Each side of a greenhouse robot has a half shaft that a chain turns at 120 rpm, with peaks of 60 N m; 120 shafts are needed a year. All positions are from the robot's middle; the opposite side is a mirror image. The sprocket spans 11 to 39 mm. Two ball bearings are centred at 75 and 205 mm, and the outer one's inner ring ends at 219.3 mm. A rail wheel's hub spans 270 to 308 mm and a floor wheel's hub follows directly to 344 mm. All bores are 25 mm, and sprocket and wheels have 8 mm keyways. The floor wheel, 200 mm in diameter, carries up to 680 N at 355 mm. The wheels must come off outward with hand tools, in damp surroundings.

The bores set the diameter at 25 h7, so I check the stress at the outer bearing. At the torque's peak the floor wheel drives with 60 N m / 0.1 m = 600 N, which with its load of 680 N makes 907 N: 907 N × 150 mm / 1,534 mm³ = 89 MPa of bending. With 60,000 N mm / 3,068 mm³ = 19.6 MPa of torsion it comes to √(89² + 3 × 19.6²) = 95 MPa. C45 bar carries that easily, and its keyways stand up to the reversing drive.

Between the outer bearing and the rail wheel I leave a collar of 32 mm, from 219.3 to 270 mm. It bears on the bearing's ring and gives the wheels a shoulder. The shaft ends at 343 mm, 1 mm inside the floor wheel's face, so a washer under an M8 screw in its end pulls both hubs against that collar. One screw frees both wheels.

Three keyways, 20 mm long for the sprocket and 25 mm for each wheel, are milled after turning. At the inner end the shaft starts 12 mm from the robot's middle, which leaves 24 mm to its opposite. It is zinc plated with the fits masked. That leaves the wheels' seats bare, so they are coated with anti-seize paste at assembly; otherwise the hubs could seize on them in the damp.

The model, in CadQuery:

```python
"""Drive shaft, along z from its inner end, which lies 12 mm from the robot's middle."""

import cadquery as cq

UP = (0, 0, 1)
RIGHT = (1, 0, 0)
PITCH = {3: 0.5, 4: 0.7, 5: 0.8, 6: 1, 8: 1.25, 10: 1.5}
TAP_DRILL = {3: 2.5, 4: 3.3, 5: 4.2, 6: 5, 8: 6.8, 10: 8.5}
KEYS = {25: (8, 7, 4, 3.3), 16: (5, 5, 3, 2.3)}  # DIN 6885 by shaft: width, height, depth in shaft and in hub
SHAFT_D, SHAFT_FIT = 25, 24.98  # h7
FLOOR_WHEEL_W = 50
FLOOR_TRACK = 710
FLOOR_WEB = 14
FLOOR_BOSS_L = 22
RAIL_HUB_L = 38
FLOOR_HUB_X = (FLOOR_TRACK - FLOOR_WHEEL_W) / 2 - FLOOR_BOSS_L
RAIL_HUB_X = FLOOR_HUB_X - RAIL_HUB_L
RING_SHORT = 14.3
DRIVE_BLOCKS_X = (75, 205)
DRIVE_SHAFT_X, DRIVE_COLLAR_D = 12, 32
DRIVE_COLLAR = (DRIVE_BLOCKS_X[1] + RING_SHORT - DRIVE_SHAFT_X, RAIL_HUB_X - DRIVE_SHAFT_X)
DRIVE_SHAFT_L = FLOOR_HUB_X + FLOOR_BOSS_L + FLOOR_WEB - 1 - DRIVE_SHAFT_X
DRIVE_KEYS = ((15, 20), (DRIVE_COLLAR[1] + 21, 25), (DRIVE_SHAFT_L - 19, 25))  # middle and length: sprocket, rail wheel, floor wheel
END_THREAD = 18


def blind_threads(d, places, depth):
    """Tapped holes, drilled three pitches deeper than their thread."""
    points = cq.Workplane("XY").pushPoints(places)
    thread = points.circle(d / 2).extrude(-depth)
    drill = points.circle(TAP_DRILL[d] / 2).extrude(-(depth + 3 * PITCH[d]))
    return thread.union(drill)


def turned(profile):
    """The half section (r, z) of a round piece, revolved about z."""
    return cq.Workplane("XZ").polyline(profile).close().revolve(360, (0, 0), (0, 1))


def shaft_keyway(d, z, length):
    width, _, depth, _ = KEYS[d]
    plane = cq.Plane(origin=(d / 2 - depth, 0, z), xDir=UP, normal=RIGHT)
    return cq.Workplane(plane).slot2D(length, width).extrude(depth + 1)


def drive_shaft_outline():
    r, collar, (a, b), end = SHAFT_FIT / 2, DRIVE_COLLAR_D / 2, DRIVE_COLLAR, DRIVE_SHAFT_L
    return [(r - 1, 0), (r, 1), (r, a), (collar, a), (collar, b), (r, b), (r, end - 1), (r - 1, end)]


end = DRIVE_SHAFT_L
shaft = turned([(0, 0), *drive_shaft_outline(), (0, end)])
for z, length in DRIVE_KEYS:
    shaft = shaft.cut(shaft_keyway(SHAFT_D, z, length))
shaft = shaft.cut(blind_threads(8, [(0, 0, end)], END_THREAD))

result = shaft
```
